- Lets a robot's waist turn 180° either way from its zero, and blocks it 1 to 2° later.
- Datum: a fixed 20 mm pin. It stands 22 mm out of a flat upright face, 222 mm from the waist axis, and points away from that axis. A steel washer screwed to its end, with a 2.5 mm rubber washer under it, keeps the part on and stops it from flapping.
- A nose on the turning frame, 36 mm wide, arrives over the pin from either side. It spans 208 to 242 mm from the waist axis, and its underside is 107 mm above the pin.
- Two fixed ribs stand 55 mm to each side of the pin. Their tops are 65 mm above it, where they are 24 mm deep from the face.
- Free height: 28 mm below the pin, 169 mm above.
- The drive can push with 4.4 kN m. A full-speed overrun may spoil the part.
- 200 a year, in dusty air.

A fixed post would take its own width out of the circle, so this stop swings aside. A flat lever on the pin leans 25.2° until it lies on one rib.

Its round head is 64 mm across, 130 mm above the pin. Leaning, the head's centre is 130 × sin 25.2° = 55 mm aside, and its near side 23 mm. The nose's half width is 18 mm, so it passes the half-turn mark by 5 mm, a little over 1°, before all is solid. Being round, the head is always met at its centre's height.

The drive pushes with 4.4 / 0.232 = 19 kN, 48 mm beyond the rib's edge. A shank 44 mm wide and 20 mm thick sees about 140 MPa, well inside S355's yield. The 20 mm also covers the nose's depth outside the face.

It's a flat profile with one 20.3 mm hole, so laser cutting finishes it. Zinc keeps rust off.

The model, in CadQuery:

```python
"""Stop lever, drawn upright. The origin is on the waist axis, 78 below the pin's middle; x points out along the pin, and z up."""

import cadquery as cq

STOP_X = 222
STOP_PIVOT_Z = 78
STOP_HEAD_Z = 208
STOP_HEAD_D = 64
STOP_THICK, STOP_WIDTH = 20, 44

head = (
    cq.Workplane("YZ", origin=(STOP_X, 0, STOP_HEAD_Z))
    .circle(STOP_HEAD_D / 2)
    .extrude(STOP_THICK)
)

result = (
    cq.Workplane("YZ", origin=(STOP_X, 0, (STOP_PIVOT_Z + STOP_HEAD_Z) / 2))
    .slot2D(STOP_HEAD_Z - STOP_PIVOT_Z + STOP_WIDTH, STOP_WIDTH, 90)
    .extrude(STOP_THICK)
    .union(head)
    .faces(">X")
    .workplane(origin=(0, 0, STOP_PIVOT_Z))
    .hole(20.3)
)
```
